Each of four spring contacts in a toy drone's battery bay carries up to 2.7 A from a sliding pack to a 0.7 mm lead soldered on from above. Measured from the pocket's back wall and the bay's floor, the pack's flat gilt terminal (1.6 mm wide, 4 mm high, centred 4.85 mm up) comes to rest 3.3 mm from the wall, and can be pushed to 3.05 mm. Pockets are 1.6 mm wide at a pitch of 2.75 mm, with grooves in their side ribs 0.3 mm deep and 2.22 mm across, from 4.45 mm up to the open top at 7.25 mm; nothing may stand higher than 10 mm. We need 1.2 million a year, and the contact must keep its pressure through hundreds of battery changes.

A straight leaf rising 5 mm from the floor to the terminal would give only about 0.1 mm a newton, so its pressure would hang on tenths of a millimetre. I fold the strip into a hairpin instead. Its back runs down the wall, turns at the floor, and a leg of about 5.5 mm rises toward the terminal, leaning 20°. Bends, leg and lower back all give, at an estimated 0.52 mm a newton. Pressed 0.74 mm from its free shape, it gives 0.74 / 0.52 = 1.4 N. This sets the lean. A leg formed at 12° reaches 3.3 mm from the wall, just where the latched terminal rests, and would not press on it at all. At 20°, with the same length of 5.53 mm, its point of contact stands 5.53 x (sin 20° - sin 12°) = 0.74 mm farther out, 4.04 mm from the wall. The program draws this free shape, to which the strip is formed.

Phosphor bronze, 1.5 x 0.3 mm, keeps its spring. Strain is an estimated 0.45 % with the pack pushed fully in. About 18 mm of it has some 4.5 milliohm, so 2.7 A loses only 0.03 W. It is blanked and formed from strip, then gilt to match the terminals.

Two wings, 2.3 mm across, bite 0.04 mm a side into the grooves. The top turns forward as an open 1.7 mm tab for the solder, and the tip bends away 45° so the pack does not catch it.

CAD program (build123d, mm):

```python
"""Bay contact. A hairpin: the wings of its back are pressed into grooves in the pocket's ribs, and its lead is soldered to the open tab on top. Leg, bends and
lower back all give, by 0.52 mm a newton: it presses on a terminal with 1.4 N, 0.74 mm from its free shape, and is strained 0.45 % when the pack meets its stops.
Drawn free, as it is formed; a latched pack presses its leg back by 0.74 mm. The pocket's back wall is at y = -15.6, the bay's floor at z = 4.75, and the pack lies toward +y."""

import math
from build123d import *

WALL = 1.05
BELLY_Z = 3.7
PACK_FRONT = -12.2
PACK_FACE = 1.1
TERMINAL_T = 1.2
POCKET_Y = -15.6
STRIP_W, STRIP_T, STRIP_R, SOLDER_TAB = 1.5, 0.3, 0.6, 1.7
WINGS_W = 2.3
WINGS_Z = 9.3
WINGS_H = 2.4
SPRING_BACK = 6.8
SPRING_HEEL = 0.35
SPRING_LEAN = 12  # at this lean the leg would only touch a latched pack: it sets the leg's length
SPRING_FREE_LEAN = 20  # as formed
SPRING_TURN = 45
SPRING_TAIL = 0.6


def polar(radius, angle):
    return radius * math.cos(math.radians(angle)), radius * math.sin(math.radians(angle))


STRIP_OUT = STRIP_R + STRIP_T
SPRING_REACH = PACK_FRONT + PACK_FACE - TERMINAL_T - (POCKET_Y + 2 * STRIP_OUT + SPRING_HEEL)
CONTACT_RUN = ((SOLDER_TAB, 90), (SPRING_BACK, 90), (SPRING_HEEL, 90 - SPRING_FREE_LEAN), (SPRING_REACH / polar(1, SPRING_LEAN)[1], SPRING_TURN), (SPRING_TAIL, 0))
CONTACT_SHOULDER = BELLY_Z + WALL + STRIP_OUT + SPRING_BACK
CONTACT_WING = ((WINGS_W / 2 - 0.15, WINGS_Z), (WINGS_W / 2, WINGS_Z + 0.6), (WINGS_W / 2, WINGS_Z + WINGS_H))

shoulder = Vector(POCKET_Y + STRIP_OUT, CONTACT_SHOULDER)
with BuildPart() as contact:
    with BuildSketch(Plane.YZ):
        with BuildLine():
            for radius in (STRIP_OUT, STRIP_R):
                heading, at = 180, shoulder + Vector(SOLDER_TAB, radius)
                if radius == STRIP_R:
                    Line(at, at + Vector(polar(STRIP_T, heading - 90)))
                for length, bend in CONTACT_RUN:
                    at = Line(at, at + Vector(polar(length, heading))) @ 1
                    if bend:
                        at = JernArc(at, polar(1, heading), radius, bend) @ 1
                        heading += bend
            Line(at, at + Vector(polar(STRIP_T, heading - 90)))
        make_face()
    extrude(amount=STRIP_W / 2, both=True)
    with BuildSketch(Plane.XZ.offset(-POCKET_Y)):
        Polygon(*CONTACT_WING, *[(-x, z) for x, z in reversed(CONTACT_WING)], align=None)
    extrude(amount=-STRIP_T)

result = contact.part
```
